A telescopic boom's outer box is welded from two thin folded halves. Near its mouth the next section bears on a long shoe, and the box's walls must stay square there. Design the stiffener at the shoe's rear end.

- The box is 311.2 mm wide and 400.1 mm high outside, with 31 mm corner radii and 9.5 mm walls.
- The stiffener's plane is 250 mm behind the mouth. The shoe lies on the floor over the last 220 mm before the mouth and presses down with about 250 kN.
- A reinforcing plate 284 mm wide and 16 mm thick runs under the floor, past this plane.
- A similar plate on the roof ends against the stiffener's rear face.
- The halves meet in a butt-welded seam along the middle of each side.
- It must go on after the box is closed.
- Wet and dusty. 90 a year.

A closed ring would run into the reinforcing plate under the floor, and could not be put on from above. So this is an inverted U, lowered over the finished box and welded to its roof and sides.

It is cut from 19 mm S355 plate. The opening is 2 mm wider than the box and follows its 31 mm corners. A folded and welded box of this width can be 1 mm over size, so an opening with only 0.15 mm a side could not be relied on to go on. This one still leaves 0.5 mm a side on such a box, and the fillet welds bridge the 1 mm a side that it leaves on a true one. The beads of the side seams stand 1 mm or more proud where the legs pass, so the box's designer is asked to have both seams ground flush over 50 mm at this plane. The rim stands 40 mm out from the roof and 41 mm from the sides. That gives the walls a deep rib against bulging, and gives the roof's 16 mm plate a full face to butt against.

The legs end 30 mm above the box's lower face, where the bottom corner's curve begins. Over their last 60 mm they taper from 40 to 15 mm, so that the stiffness fades out and does not stop at one hard point on the wall.

The model, in FreeCAD:

```python
"""Outer yoke. x runs across the box and y up, from the box's axis; z = 0 is the plane 250 mm behind the mouth."""

import FreeCAD as App
import Part
from FreeCAD import Vector

T19 = 19.05
YOKE_GAP = 2  # on the width of the opening: the folded box can be 1 mm over size, and its seams are ground flush here
OUTER_W, OUTER_H, OUTER_R = 311.15, 400.05, 31
COLLAR_RIM = 40
RIM_R = 25


def symmetric(half):
    """An outline from its right half."""
    return half + [(-p[0], *p[1:]) for p in half[::-1] if p[0]]


def corner_edges(shape, outline, r):
    """The edges through the thickness at the corners (x, y, radius) of radius r."""
    corners = [Vector(p[0], p[1], 0) for p in outline if len(p) > 2 and p[2] == r]
    return [e for e in shape.Edges if any(e.CenterOfMass.distanceToPoint(c) < 0.01 for c in corners)]


w, h = (OUTER_W + YOKE_GAP) / 2, OUTER_H / 2
toe = 30
outline = symmetric([
    (w, h, OUTER_R),
    (w, toe - h),
    (w + 15, toe - h),
    (w + COLLAR_RIM, toe + 60 - h, RIM_R),
    (w + COLLAR_RIM, h + COLLAR_RIM, RIM_R),
])

points = [Vector(p[0], p[1], -T19 / 2) for p in outline]
yoke = Part.Face(Part.makePolygon(points + points[:1])).extrude(Vector(0, 0, T19))
for r in (OUTER_R, RIM_R):
    yoke = yoke.makeFillet(r, corner_edges(yoke, outline, r))

result = yoke
Part.show(result)
```
